Removable racks stand on the platter of a plate store. Each drops over a locating block, which is the part wanted here.

Datum: the block's centre on the platter's top face, 187 mm from the platter's axis; x outward.
- Platter: two M3 threads at x ±28 mm
- Rack foot: 8 mm thick, with a through slot of 96.3 x 12.2 mm, its lower edge chamfered 1.5 mm and its corners relieved by 6 mm holes
- A rack set down 4 mm aside must still slide into place
- A press-in ball plunger, 4 mm in diameter and 11 mm long, faces the axis at 4 mm height; its ball snaps into the foot and holds it down with 18 N
- Nothing higher than 15 mm, since a shovel passes above
- Racks come off daily; ethanol wipes
- Nine in each machine, 900 a year

At 96 x 12 mm the block has 0.15 mm of play at each end of the slot and 0.1 mm at each side, so it both places the rack and keeps it from twisting. Its upright corners stay square, because the slot's corners are relieved.

It is 9 mm high, 1 mm more than the foot. All top edges have a 2.5 mm chamfer, which with the slot's own 1.5 mm catches a rack 4 mm aside. Below the chamfer 6.5 mm of straight side remains to guide the foot.

The inner end has a 3.98 mm bore, a press fit for the plunger. It is 13 mm deep, 2 mm more than the plunger's length, so the plunger can be pressed in flush. Two countersunk holes for M3 keep the screw heads out of the foot's way; the catch pulls at the block's inner end, 20 mm beyond the inner screw, so that screw carries 18 x 76 / 56 = 24 N, which is little for an M3.

The block is milled from 6061-T6 and anodised, for wear and for the ethanol.

CAD program (FreeCAD, mm):

```python
"""Key."""

import FreeCAD as App
import Part
from FreeCAD import Vector

UP = Vector(0, 0, 1)
LEFT = Vector(-1, 0, 0)
CLEAR = {2: 2.4, 2.5: 2.9, 3: 3.4, 4: 4.5, 5: 5.5, 6: 6.6}
PIN_PRESS = 0.02


def pair(x, *ys):
    return [(side * x, y) for side in (-1, 1) for y in ys]


KEY = (96, 12, 9)
KEY_PITCH = 56
KEY_LEAD = 2.5
CATCH = (4, 11)
CATCH_Z = 4


def countersunk(shape, points, z, d):
    sink = 1.12 * d
    for x, y in points:
        top = Vector(x, y, z)
        shape = shape.cut(Part.makeCylinder(CLEAR[d] / 2, z + 1, top, -UP))
        shape = shape.cut(Part.makeCone(sink, 0, sink, top, -UP))
    return shape


key = Part.makeBox(*KEY, Vector(-KEY[0] / 2, -KEY[1] / 2, 0))
top_edges = [e for e in key.Edges if abs(e.CenterOfMass.z - KEY[2]) < 1e-6]
key = key.makeChamfer(KEY_LEAD, top_edges)
key = countersunk(key, pair(KEY_PITCH / 2, 0), KEY[2], 3)
key = key.cut(
    Part.makeCylinder(
        (CATCH[0] - PIN_PRESS) / 2,
        CATCH[1] + 2,
        Vector(-KEY[0] / 2, 0, CATCH_Z),
        -LEFT,
    )
)

result = key
Part.show(result)
```
